- Carries a centrifugal governor on a motor shaft at up to 1,800 rpm. 1,500,000 a year.
- Axial sizes from the rotor core's middle.
- Shaft: 12.9 mm knurled seat to 25 mm, then 12.7 mm. The core's face is at 12.8 mm; round it stands a ring of 59 mm inside diameter, 8 mm high.
- Two levers, 15 mm wide, swing on 2 x 22 mm pins that cross at 36 mm, 22.5 mm either side of the axis. At rest their backs must stop 27 mm from the axis.
- Two springs, about 8 N each, pull the levers together.
- A sleeve slides on this part and must not turn on it. Its bore is a 17.5 mm square with 4.5 mm corners, narrowing by 0.5° a side away from the core. Its 22 mm square foot moves from 34 to 29.2 mm and must stop there.
- A rubber washer, 20 mm outside, seats at 55 mm.

Guide, pivots and stops all have to agree with each other, so I mould them as one piece, in PA6 with 30 % glass for stiffness under the springs' steady pull.

The plate is 54.5 x 23 mm. Its rounded corners just pass inside the 59 mm ring, so it can sit flat on the core. Four posts hold the pins, 15.4 mm apart for the 15 mm levers, and their outer edges stop the lever backs at 27 mm.

The springs pull opposite posts toward each other. A rib along each side braces them, and its top at 29.2 mm is also the sleeve's stop.

The guide is a rounded square, which drives the sleeve round. Its 0.5° draft matches the sleeve's and leaves 0.2 to 0.3 mm of play. Above it a round neck reaches to 55 mm for the washer. The bore is drafted both ways from a 12.81 mm waist at 19 mm, so it grips the knurl and slides freely over the rest of the shaft.

CAD program (CadQuery, mm):

```python
"""Governor base."""

import math
import cadquery as cq

DRAFT, FINE_DRAFT = 1, 0.5
TIGHT, VERY_TIGHT = 0.04, 0.09  # interference of stiff, and of thin or moulded pieces
SHEET, SHEETS = 0.8, 32
FACE = SHEET * SHEETS / 2
THRUST_Z = 55
SEAT_D = 12.9
SPACER_D = 17.4  # the neck up to the rubber washer starts 0.6 smaller than this
PIVOT_X, PIVOT_Z, PIN_D, PIN_L = 22.5, 36, 2, 22
STROKE = 4.8
LEVER_W = 15
LEVER_BACK = 4.5
BAR_H = 10
WEIGHT_ARM = 10
GUIDE = 17.5
GUIDE_R = 4.5
GUIDE_TOP = 49
GUIDE_WAIST = 19
BASE_T = 2.5
POST_W = 9
POST_T = 3.5
SLEEVE_FROM = 34
RIB_T = 2.5


def lean(length, angle=DRAFT):
    return length * math.tan(math.radians(angle))


def level(z):
    return cq.Workplane("XY", origin=(0, 0, z))


def rounded(width, height, radius):
    return cq.Sketch().rect(width, height).vertices().fillet(radius)


def moulded_bore(seat, start, waist, end):
    """Drafted both ways from its waist, for a press fit on the shaft's knurl."""
    return [((seat - VERY_TIGHT) / 2 + lean(abs(z - waist), FINE_DRAFT), z) for z in (start, waist, end)]


POST_Y = LEVER_W / 2 + 0.2


def governor_pins():
    """The holes through the posts."""
    return (
        cq.Workplane("XZ")
        .pushPoints([(PIVOT_X, PIVOT_Z), (-PIVOT_X, PIVOT_Z)])
        .circle((PIN_D - TIGHT) / 2)
        .extrude(PIN_L, both=True)
    )


floor, stop = FACE + BASE_T, PIVOT_X + LEVER_BACK + lean(PIVOT_Z - WEIGHT_ARM - BAR_H / 2 - FACE - BASE_T, FINE_DRAFT)

plate = (
    level(FACE)
    .placeSketch(rounded(2 * stop + 0.4, 2 * (POST_Y + POST_T) + 0.6, 1))
    .extrude(BASE_T, taper=DRAFT)
)
guide = level(floor).placeSketch(rounded(GUIDE, GUIDE, GUIDE_R)).extrude(GUIDE_TOP - floor, taper=FINE_DRAFT)
spacer = level(GUIDE_TOP).circle(SPACER_D / 2 - 0.3).extrude(THRUST_Z - GUIDE_TOP, taper=FINE_DRAFT)

# posts: they carry the pins, and stop the levers at rest
posts = (
    level(floor)
    .placeSketch(
        cq.Sketch()
        .rarray(2 * stop - POST_W, 2 * POST_Y + POST_T, 2, 2)
        .rect(POST_W, POST_T)
        .reset()
        .vertices()
        .fillet(0.6)
    )
    .extrude(PIVOT_Z + 3.5 - floor, taper=FINE_DRAFT)
)

# ribs: they hold the posts apart against the springs, and stop the sleeve at speed
ribs = (
    level(floor)
    .rarray(1, 2 * POST_Y + POST_T, 1, 2)
    .rect(2 * PIVOT_X, RIB_T)
    .extrude(SLEEVE_FROM - STROKE - floor, taper=FINE_DRAFT)
)

bore = (
    cq.Workplane("XZ")
    .polyline([(0, FACE), *moulded_bore(SEAT_D, FACE, GUIDE_WAIST, THRUST_Z), (0, THRUST_Z)])
    .close()
    .revolve(360, (0, 0), (0, 1))
)

result = plate.union(guide).union(spacer).union(posts).union(ribs).cut(bore).cut(governor_pins())
```
